At each end of a robot's upper arm a ring of screws lies open to weld spatter and dust. Cover it, in a way that a fitter can open by hand and close again. Two per arm make 400 a year.

Measured from the joint's face, which is 116 mm across: a flange of 112 mm diameter reaches to z = 6. On it stand screw heads up to z = 10, within a circle of 109 mm. From z = 6 on there is a tube of 90 mm diameter, with nothing else on it for over 200 mm. The cover has to pass over the flange once, before the arm is assembled. It should continue the joint's round outline and then fall away to the tube. Nothing loads it.

A stretched rubber band needs no fastening and slides up the tube when the screws must be reached. I mould it in EPDM, which stands heat and weather.

It grips at two places. The wide end is 109.7 mm in the bore and sits on the 112 mm flange; a narrow lip of 88.1 mm sits on the 90 mm tube. Both are stretched about 2%, enough to hold and still easy to push. Passing the flange stretches the lip by 27% for a moment.

Outside, the band is moulded 116 mm across, runs nearly straight for 11 mm past the screw heads and then slopes to 94 mm at z = 22. Stretched on the flange it grows to about 118 mm, so it stands 1 mm proud of the joint, which I accept. The inside follows it, so the wall stays between 2.5 mm, at the shoulder, and 3.2 mm, and cures evenly. The straight part narrows by 0.4 mm in diameter, which is draft for the mould. A core forms the inside and the band is stretched off it.

The model, in CadQuery:

```python
"""Sealing band. Covers the ring of screws at each end of the upper arm."""

import cadquery as cq

LARGE_D = 116  # barrel
UPPER_TUBE_D = 90
TUBE_FLANGE_D = 112
BAND_FLAT, BAND_L = 11, 22

BAND_GRIP, BAND_LIP = TUBE_FLANGE_D - 2.3, UPPER_TUBE_D - 1.9  # 2% under the flange and the tube that it is stretched on
BAND_PROFILE = [(BAND_GRIP, 0), (LARGE_D, 0), (LARGE_D - 0.4, BAND_FLAT), (UPPER_TUBE_D + 4, BAND_L), (BAND_LIP, BAND_L), (BAND_LIP, BAND_L - 1.5), (BAND_GRIP, BAND_FLAT - 0.6)]

result = (
    cq.Workplane("XZ")
    .polyline([(d / 2, z) for d, z in BAND_PROFILE])
    .close()
    .revolve(360, (0, 0), (0, 1))
)
```
